Job: make a rigid air vane tight, and soften its landing at each end of a 90° swing.

All sizes run from the shaft axis and the chamber's middle. The rigid core has a hub 20 across and 44 long, and a blade 4.5 thick that reaches radius 19.7 and ±19.7, with four 3 mm through holes. The chamber is 45 in bore, with floors at ±22.5, corners of R3, and a groove 0.4 deep and 3 wide round the bore, 3.5 to the rear of the middle. A fixed divider's lips rub on the hub at 23 mm diameter. The bearings behind both floors must be kept from the air.

Air at 2 to 8 bar acts on either side. The stops' flat faces fit a blade 9.6 thick at radius 11.5 and 9.0 at 20.5; outside radius 15.6, air channels 2.6 wide at 5 mm pitch cut them into ribs. They meet it 0.5° early, and it should give that much under 5 N m. Greased, 0 to 60 °C, 20,000 a year.

Pressure changes sides every stroke, so one lip can't serve both ways. I mould TPU of 85 Shore A over the core, with twin lips round the blade's three free edges. Each leans toward its own side, and the air presses it on. They are squeezed 0.4 mm on the floors and 0.3 on the bore, and swell where they cross the groove.

The same lip section flares from each end of the hub to radius 12.6 and wipes the floor all round. That keeps air from the bearings. The hub's skin is 1.5 mm thick and gives the divider a smooth 23 mm track.

The flanks are the cushions. They taper by 2° to match the stops and carry about 2.4 mm of TPU on each side of the core at radius 16. Half a degree there is 0.14 mm, which I expect at 5 N m; a test must confirm it. TPU fills the four holes and ties both flanks together.

The model, in CadQuery:

```python
"""Vane seal."""

from math import cos, radians, sin, sqrt
import cadquery as cq

bore_d = 45
floor_z = 22.5
corner_r = 3
hub_d = 23
squeeze = 0.3  # of the lips on the bore
bore_lead, bore_lead_l = 0.4, 1.5  # depth and half the width of the groove round the bore; the lips swell into it
spigot_h = 3.5
core_d = 20
core_blade_t = 4.5
core_inset = 2.8
lock_hole_d, lock_hole_r, lock_holes, lock_hole_pitch = 3, 16, 4, 9
flank_offset = 5.2
flank_draft = 2
flank_inset = 2
blade_neck_t = 4.8
gate_pad_d = 3
lip_squeeze = 0.4  # on the floors
lip_reach, lip_land, lip_root_depth = 0.8, 0.3, 1.3
heel_back, heel_gap = 0.7, 0.5
bore_r = bore_d / 2
hub_r = hub_d / 2
core_z = floor_z - heel_gap
rim_r = hub_r + lip_reach + lip_land


def chamber_room(inset):
    """The chamber, inset from its bore and floors."""
    return (
        cq.Workplane("XY")
        .cylinder(2 * (floor_z - inset), bore_r - inset)
        .edges("%CIRCLE")
        .fillet(max(corner_r - inset, 1))
    )


def joint_groove():
    """The shallow groove round the bore, as (depth, z)."""
    return [(0, spigot_h + bore_lead_l), (bore_lead, spigot_h), (0, spigot_h - bore_lead_l)]


def lip(neck):
    """Heel, crest, tip and root of a lip on the side of a neck, as (across, height over the face that it wipes)."""
    return [(neck - heel_back, -heel_gap), (neck + lip_reach, lip_squeeze), (neck + lip_reach + lip_land, lip_squeeze - lip_land), (neck, -lip_root_depth)]


def both_sides(half):
    return half + [(-x, y) for x, y in half[::-1]]


def flank(y):
    """The point of the blade's right flank at y."""
    draft = radians(flank_draft)
    return ((flank_offset + y * sin(draft)) / cos(draft), y)


BLADE = cq.Plane(origin=(0, 0, 0), xDir=(0, -1, 0), normal=(-1, 0, 0))  # the blade's middle plane: x outward, y along the shaft


def vane_core_body():
    """Hub and blade of the hard core, with the holes that lock the seal to it."""
    reach = bore_r - core_inset
    blade = (
        cq.Workplane(BLADE)
        .workplane(offset=-core_blade_t / 2)
        .moveTo(reach / 2, 0)
        .rect(reach, 2 * (floor_z - core_inset))
        .center(lock_hole_r, 0)
        .rarray(1, lock_hole_pitch, 1, lock_holes)
        .circle(lock_hole_d / 2)
        .extrude(core_blade_t)
        .edges("|X and <Y")
        .fillet(max(corner_r - core_inset, 1))
    )
    roots = cq.selectors.BoxSelector(
        (-core_blade_t, -core_d / 2 - 1, -1), (core_blade_t, -core_d / 2 + 1, 1)
    )
    return (
        cq.Workplane("XY")
        .cylinder(2 * core_z, core_d / 2)
        .union(blade)
        .edges("|Z")
        .edges(roots)
        .fillet(1.5)
    )


def vane_rim():
    """The lip that flares from each end of the hub and wipes the floor, as (radius, z): heel, crest, tip, root."""
    return [(r, floor_z + height) for r, height in lip(hub_r)]


def vane_outside():
    """The vane as it leaves the second mould, with its middle filled."""
    heel, crest, tip, root = vane_rim()

    # Blade; its soft flanks are the end cushions
    blade = (
        cq.Workplane("XY", origin=(0, 0, -floor_z))
        .polyline(both_sides([flank(0), flank(-bore_r)]))
        .close()
        .extrude(2 * floor_z)
        .intersect(chamber_room(flank_inset))
    )

    # Two lips round its free edges, one for each direction of pressure; they follow the groove round the bore
    start, neck = core_d / 2, blade_neck_t / 2
    end = sqrt((bore_r + squeeze) ** 2 - (neck + lip_reach) ** 2) - lip_squeeze
    swell = [(end + depth, z) for depth, z in joint_groove()]
    path = (
        cq.Workplane(BLADE)
        .moveTo(start, floor_z)
        .lineTo(end - corner_r, floor_z)
        .tangentArcPoint((end, floor_z - corner_r), relative=False)
        .lineTo(*swell[0])
        .lineTo(*swell[1])
        .lineTo(*swell[2])
        .lineTo(end, corner_r - floor_z)
        .tangentArcPoint((end - corner_r, -floor_z), relative=False)
        .lineTo(start, -floor_z)
    )
    lips = (
        cq.Workplane("XZ", origin=(0, -start, floor_z))
        .polyline(both_sides([*lip(neck), (neck, -core_inset)]))
        .close()
        .sweep(path, transition="right")
    )

    # Hub with both rims, into which the blade's lips run
    outline = [root, tip, (tip[0] - 2 * lip_land, tip[1] + 2 * lip_land), (0, tip[1] + 2 * lip_land)]
    hub = (
        cq.Workplane("XZ")
        .polyline([(r, -z) for r, z in outline[::-1]] + outline)
        .close()
        .revolve(360, (0, 0, 0), (0, 1, 0))
    )
    past = (2 * crest[0] - heel[0], 2 * crest[1] - heel[1])
    hollow = (
        cq.Workplane("XZ")
        .polyline([(0, core_z), heel, past, (0, past[1])])
        .close()
        .revolve(360, (0, 0, 0), (0, 1, 0))
    )

    # Pad for the gate, clear of the divider's track
    pad = (
        cq.Workplane("YZ", origin=(core_d / 2, 0, 0))
        .circle(gate_pad_d / 2)
        .extrude(rim_r - core_d / 2)
    )
    return blade.union(lips).union(hub).cut(hollow).cut(hollow.mirror("XY")).union(pad)


result = vane_outside().cut(vane_core_body())
```
